This piece keeps dust in the bin of a toy vacuum while 0.6 l/s of air passes upward, with only about 120 Pa from the fan. It also has to seal the bin's rim. A child fits it by hand from below and takes it out to clean.

It lies level. From the point on the desk under the toy's middle, with the front at −y and z up, the room is:
- side walls at x ±24.0;
- bowed front wall at y −51.1 in the middle and −48.9 at x ±22.4, from where bevels run back to the side walls at y −47.7;
- rear wall at y −33.9, except between x ±11, where the room runs back to y −30.55;
- ribs above it at z 50.8, the bin's rim below at z 47.4, dropping to 46.9 at the back.

Two pegs point down to z 45.3 at x ±8.2, y −44.5. They are 3.8 mm at the tip and 4.8 to 4.9 mm where the pad sits. Make 100,000 a year.

With 120 Pa to spend, the filter must be open and large, and to seal it must be soft. Open-cell foam does both, and a steel-rule die cuts outline and holes from sheet in one stroke.

The pad covers the whole bin, so the air spreads over some 7 cm² and passes at under 1 m/s.

Thickness follows from the gap: 3.4 mm between ribs and rim, and 3.9 at the lower rear edge. Sheet foam varies by some ±0.5 mm, so a 4 mm sheet could come at 3.5, stand 0.4 clear of the rear edge and not seal it. A 4.5 mm sheet is squeezed by 1.1 at the rim and by 0.6 at the rear edge, and at its thinnest still presses there by 0.1. But the bin slides in from the front with that edge leading, and a 4.5 mm pad hangs 0.6 below it, or 1.1 at its thickest. So the bin's designer is asked to keep the rear edge at z 46.9 and give it a bevel on its outer side, 1.2 high and 0.8 deep, or it would catch the foam. That leaves 0.4 of the bin's 1.2 mm wall at the top; a deeper bevel would make a feather edge. The outline is 0.5 to 0.7 mm larger than the room, so the edges press on the walls. A die-cut edge in soft foam strays by up to some 0.5 mm; with FILTER_SQUEEZE at 0.3 instead of 0.6 the pad would be only 0.1 larger at the front bevels, and could leave dust a way past. A tab at the back fills the recess between x ±11.

The two holes are 4 mm. They start easily over the 3.8 mm tips and stretch on the 4.8 mm shanks, which holds the pad up when the bin is out.

The part in build123d (millimetres):

```python
"""Filter. x and y are the toy's; z = 0 is the pad's underside, which lies at z 46.3 in the toy."""

from math import radians, tan
from build123d import *

WALL = 1.3
DEEP_DRAFT = 0.6  # tall walls
FLOOR_Z = 55  # underside of the torso's floor
NECK_Z = 90  # lower edge of the head
CHEST_MID_Y, CHEST_MID_LEAN = -34.2, 6  # at the neck
CHEST_SIDE_Y, CHEST_SIDE_LEAN = -31.8, 3.9
SHELF_Z = 86  # top of the air space behind the chest
CHEST_GAP = 2
LEDGE_X = 25.3
LEDGE_MID_Y = -53
LEDGE_SIDE_Y = -50.8
BEAD = 0.6
FILTER_T, FILTER_SQUEEZE = 4.5, 0.6  # the foam roofs the bin, and is the gasket of its rim; both sizes allow for 0.5 of stray in the foam
FILTER_PEG_X = 8.2
FILTER_PEG_Y = -44.5
FILTER_HOLE_D = 4
TUB_FRONT_Y = -33.9
OUTLET_X = 11


def lean(height, angle=DEEP_DRAFT):
    return height * tan(radians(angle))


def outline(points, plane=Plane.XY):
    """A face through points; a third number rounds that corner."""
    anticlockwise = sum(a[0] * b[1] - a[1] * b[0] for a, b in zip(points, [*points[1:], points[0]])) > 0
    with BuildSketch(plane) as sketch:
        Polygon(*[p[:2] for p in points[::1 if anticlockwise else -1]], align=None)
        for p in points:
            if len(p) > 2:
                fillet(sketch.vertices().sort_by_distance((p[0], p[1], 0))[0], p[2])
    return sketch.sketch.face()


def both_sides(points):
    """A symmetric outline from its right half."""
    return [*points, *[(-p[0], *p[1:]) for p in reversed(points)]]


def chest_y(z):
    """The chest's outer face: in the middle, and at its corners."""
    return CHEST_MID_Y + lean(z - NECK_Z, CHEST_MID_LEAN), CHEST_SIDE_Y + lean(z - NECK_Z, CHEST_SIDE_LEAN)


def partition(z, behind):
    """The wall behind the chest: y in the middle and at its ends."""
    return [y + WALL + CHEST_GAP + behind + lean(SHELF_Z - z) for y in chest_y(SHELF_Z)]


def filter_outline():
    """Larger than its room all round: it presses on the side, front and rear walls and, with its tab, on the back of the recess."""
    x, tab, s = LEDGE_X - WALL + FILTER_SQUEEZE, OUTLET_X + FILTER_SQUEEZE, FILTER_SQUEEZE
    mid, side = (y + BEAD + WALL - s for y in (LEDGE_MID_Y, LEDGE_SIDE_Y))
    rear, lintel_y = TUB_FRONT_Y + 0.1 + s, partition(FLOOR_Z, 0)[0] + 0.45 + s
    return both_sides([(4, mid), (13, mid + 0.7), (x - 2, side), (x, side + 1.6), (x, rear), (tab, rear), (tab, lintel_y)])


with BuildPart() as pad:
    extrude(outline(filter_outline()), FILTER_T)
    with Locations((0, FILTER_PEG_Y)):
        with GridLocations(2 * FILTER_PEG_X, 0, 2, 1):
            Hole(FILTER_HOLE_D / 2)

result = pad.part
```
